- Carries gas and air from a burner's venturi to its U-shaped flame tube, and gives them length in which to mix.
- Datum: the end of the venturi's cone. From there a straight neck, 19.7 mm outside and 17.3 mm inside, runs on for 6 mm.
- Flame tube: 28 mm outside, 1 mm wall, lying crosswise with its axis 260.6 mm from the datum. Its entry hole will be cut to suit this part.
- The mixture must enter freely, without leaks at either joint.
- Up to 450 °C at the far end.
- 20,000 a year.

This is a length of stock tube, so the choices are its diameter and where it ends. I take 22 x 1 mm stainless 304. Its 20 mm bore slips over the venturi's neck with 0.15 mm a side, ready to weld. The bore's area is 314 mm² against 235 mm² in the neck, so it does not throttle the flow.

It starts 0.5 mm past the cone and is 254 mm long, over 12 bores of mixing length.

The far end enters the side of a round tube. Above and below the axis that tube's wall curves away, and its inner surface lies 253.7 mm from the datum. A square end at 254.6 mm passes it by at least 0.9 mm all the way round, yet on the axis stays 19 mm from the opposite wall. So a plain saw cut will do, with no shaped end.

The model, in FreeCAD:

```python
"""Mixing tube. z = 0 is its end at the venturi, 0.5 mm past the end of the cone; z runs toward the flame tube."""

import FreeCAD as App
import Part
from FreeCAD import Vector
from math import cos, radians, sin

SHEET = 1
PANEL_Y = -272
PANEL_Z = 48
PANEL_FACE = 40
PANEL_TILT = 45
KNOB_UP = 31
VALVE_DEPTH = 42
OUTLET_DROP = 12
OUTLET_L = 23
JET_HEX = (11, 4)
JET_SEAL = 1
BURNER_WALL = 1
MIXER_D = 22
MIXER_END = 109
VENTURI_CONE = (26, 35)
SHUTTER_T = 0.6
SHUTTER_R = 2


def facing(y, z, tilt, x=0):
    """A plane whose normal points to the front, and up by tilt."""
    return App.Placement(Vector(x, y, z), App.Rotation(Vector(1, 0, 0), 90 - tilt))


def on_valve(x, up=KNOB_UP):
    y = PANEL_Y + up * cos(radians(PANEL_TILT))
    z = PANEL_Z + PANEL_FACE + up * sin(radians(PANEL_TILT))
    panel = facing(y, z, 90 - PANEL_TILT, x)
    return panel * App.Placement(Vector(0, 0, SHEET / 2 - VALVE_DEPTH), App.Rotation())


OUTLET = App.Placement(Vector(0, 0, -OUTLET_DROP), App.Rotation(Vector(1, 0, 0), -90 - PANEL_TILT))
JET_AT = OUTLET.multVec(Vector(0, 0, OUTLET_L + JET_SEAL))
JET_SEAT = on_valve(0).multVec(JET_AT)
MOUTH_Y = JET_SEAT.y + JET_HEX[1] + 1 + SHUTTER_T + SHUTTER_R
MIXER_START = MOUTH_Y + VENTURI_CONE[1] + 0.5
d = MIXER_D
length = MIXER_END - MIXER_START
wall = BURNER_WALL

result = Part.makeCylinder(d / 2, length).cut(Part.makeCylinder(d / 2 - wall, length))
Part.show(result)
```
